We fill the sprayer's 10 litre polyethylene tank through a screw-capped opening on its roof, and I need the neck for it.

The roof is 3 thick, flat for 30 mm round the opening's centre, and has a 48 mm hole. The neck stays on it for good and mustn't leak.

Bought parts that must fit, measured from the neck's rim:
- a vented cap with a 50 x 3 thread, whose skirt reaches 18 below the rim;
- a flat gasket in the cap, 49 outside and 39 inside;
- a basket strainer, 37 in diameter, that hangs by a lip 41.4 across and 1 thick, flush with the rim.

Keep the rim within 25 of the roof. The neck sees crop chemicals, sun and a cap screwed on too hard. 200 a year.

Glue hardly holds on polyethylene, so I weld the neck on, and that asks for the same plastic: HDPE, turned and threaded from thick tube. The tube must be a UV-stabilised grade, because plain HDPE turns brittle in the sun. A mould would stand idle at 200 a year.

For spin welding, a 47.9 mm pilot centres the neck in the 48 mm hole and ends flush with the roof's inside, where it leaves no edge to trap liquid. A flange of 58 x 3 gives the weld its area and stays on the flat part of the roof.

The rim stands 22 above the roof, so the cap's skirt ends 1 mm above the flange and the gasket always meets the rim first. The thread runs for 14.5 mm with a chamfered start, and below it the neck is relieved to 46 mm. The bore is 38 mm for the strainer. A recess of 42 x 1 sinks its lip flush, and the gasket seals on the 2 mm ring outside it.

The model, in CadQuery:

```python
"""Filler neck. Spin-welded on the tank's roof, with the cap's 50 x 3 thread. The strainer hangs below its rim, z = 0, on which the gasket seals."""

import cadquery as cq

TANK_TOP = 358
TANK_WALL = 3
FILLER_D = 50
FILLER_TOP = 380
FILLER_FLANGE_D = 58
FILLER_FLANGE = 3
FILLER_BORE, FILLER_SEAT, FILLER_HOLE, FILLER_THREAD, FILLER_RELIEF_D, SPIN_PLAY = 38, 42, 48, 14.5, 46, 0.1
STRAINER_LIP = 1


def turned(outline):
    """A solid of revolution about Z, from (radius, height) corners."""
    return cq.Workplane("XZ").polyline(outline).close().revolve(360, (0, 0), (0, 1))


FILLER_PILOT, FILLER_H = FILLER_HOLE - SPIN_PLAY, FILLER_TOP - TANK_TOP

bore, crest, root, flange, pilot = FILLER_BORE / 2, FILLER_D / 2, FILLER_RELIEF_D / 2, FILLER_FLANGE_D / 2, FILLER_PILOT / 2

result = turned([(bore, -STRAINER_LIP), (FILLER_SEAT / 2, -STRAINER_LIP), (FILLER_SEAT / 2, 0), (root, 0),
               (crest, root - crest), (crest, -FILLER_THREAD), (root, -FILLER_THREAD), (root, FILLER_FLANGE - FILLER_H),
               (flange, FILLER_FLANGE - FILLER_H), (flange, -FILLER_H), (pilot, -FILLER_H), (pilot, -FILLER_H - TANK_WALL), (bore, -FILLER_H - TANK_WALL)])
```
